Four clamps pull a cooler's hood onto its tray. This part is the half on the hood's side wall. Distances run forwards from the joint with the tray's half; heights are above the rib tips.
- The wall has ribs 4 mm high and 3.4 mm wide across the direction of pull, at 9.8 mm pitch, the first centred at 7 mm.
- Two 3.5 mm holes, 17 mm apart, lie in the groove at 21.7 mm, for 2.9 mm tapping screws from inside.
- A shoulder screw, 6 mm thick with a 10 mm head, enters from the front. Its axis is 5.5 mm high and its head seats at 32 mm.
- A guide on the tray's half, 13.2 mm wide, 10.4 mm high and 17 mm long, enters from the joint and centres the hood.
- Pull: 125 N from the foam gaskets.
- It may stand 30 mm out from the ribs.
- −5 to 55 °C; 8,000 a year; a mould must open straight.

The 125 N enters at the screw head and has to reach the hood without pushing sideways on two small tapping screws. Three teeth underneath therefore fit the grooves with 0.15 mm on each side and push on the ribs. The middle tooth alone has about 80 mm² at its root: 125 / 80 = 1.6 MPa. The tapping screws still have to hold the teeth down: the head pushes about 8 mm above where the teeth bear, which tips the clamp about the first rib, 14.7 mm from the screws. That pulls on them with 125 x 8 / 14.7 = 68 N, or 34 N each, which is light work for a 2.9 mm thread in this plastic.

The clamp is a PA6-GF30 moulding, 38 x 24 mm and 13 mm high above the ribs. It is hollow underneath with a 2 mm roof, which avoids a thick lump of plastic. A cross wall 3.5 mm thick carries the screw head on about 26 mm², or 4.8 MPa.

The screw's passage is an arch open towards the hood. A closed bore would need a side pin in the mould; the arch opens straight with the rest. It is 7 mm wide behind the head and 10.8 mm in front, where the head enters.

The opening at the joint is 13.9 mm wide at the rib tips, so the guide centres the hood to about 0.4 mm. Solid blocks beside the arch hold the tapping screws.

The part in CadQuery (millimetres):

```python
"""Hood clamp."""

import cadquery as cq

WALL = 2.5
RIB_H = 4
RIB_W = 3.4
RIB_PITCH = 9.8
FIRST_RIB = 33
CLAMP_H = 13
CLAMP_R = 4
CLAMP_AXIS = 5.5
TRAY_CLAMP_L = 26
HOOD_CLAMP_L = 38
HOOD_CLAMP_W = 24
HEAD_SEAT = 32
CLAMP_ROOF = 2
SPIGOT_W = 13.2
SPIGOT_PLAY = 0.6
CLAMP_SCREWS = 17
CLAMP_PILOT = 2.4
HOOD_SCREW_Z = FIRST_RIB + 1.5 * RIB_PITCH


def clamp_body(width, length, height=CLAMP_H):
    """Stands on z = 0; its joint face is y = 0."""
    return (
        cq.Workplane("XY", origin=(0, length / 2, 0))
        .rect(width, abs(length))
        .extrude(height, taper=0.6)
        .faces(">Z")
        .edges("<X or >X")
        .fillet(CLAMP_R)
    )


def clamp_block(width, length, pockets, screw_y, teeth=()):
    block = clamp_body(width, length)
    for y in teeth:
        tooth = (
            cq.Workplane("XY", origin=(0, y, 0))
            .workplane(invert=True)
            .rect(width, RIB_PITCH - RIB_W - 0.3)
            .extrude(RIB_H, taper=1)
        )
        block = block.union(tooth)
    for x, wide, y0, y1 in pockets:
        outline = cq.Sketch().rect(wide + 0.2, y1 - y0 + 0.2).vertices().fillet(0.5)
        pocket = (
            cq.Workplane("XY", origin=(x, (y0 + y1) / 2, -RIB_H))
            .placeSketch(outline)
            .extrude(RIB_H + CLAMP_H - CLAMP_ROOF, taper=0.6)
        )
        block = block.cut(pocket)
    pilot = cq.Solid.makeCone(CLAMP_PILOT / 2 + 0.05, CLAMP_PILOT / 2 - 0.08, CLAMP_H + 1)
    pilots = (
        cq.Workplane("XY", origin=(0, screw_y, -RIB_H))
        .rarray(CLAMP_SCREWS, 1, 2, 1)
        .eachpoint(lambda loc: pilot.moved(loc), True)
    )
    return block.cut(pilots)


def arch(width, y0, y1):
    height = RIB_H + CLAMP_AXIS + width / 2
    section = (
        cq.Sketch()
        .trapezoid(width + 0.4, height, 89)
        .vertices(">Y")
        .fillet(width / 2 - 0.2)
    )
    return (
        cq.Workplane("XZ", origin=(0, y1, height / 2 - RIB_H))
        .placeSketch(section)
        .extrude(y1 - y0)
    )


screw_y = HOOD_SCREW_Z - TRAY_CLAMP_L
pockets = [(0, 19, WALL, screw_y - 3), (0, 9.4, screw_y - 4, screw_y + 4), (0, 19, screw_y + 3, HEAD_SEAT - 3.5),
           (0, 19, HEAD_SEAT, HOOD_CLAMP_L - WALL), (0, SPIGOT_W + SPIGOT_PLAY, -1, 2 * WALL)]
clamp = (
    clamp_block(HOOD_CLAMP_W, HOOD_CLAMP_L, pockets, screw_y, [screw_y + n * RIB_PITCH for n in (-1, 0, 1)])
    .cut(arch(7, -1, HEAD_SEAT + 1))
    .cut(arch(10.8, HEAD_SEAT + 1, HOOD_CLAMP_L + 1))
)

result = clamp
```
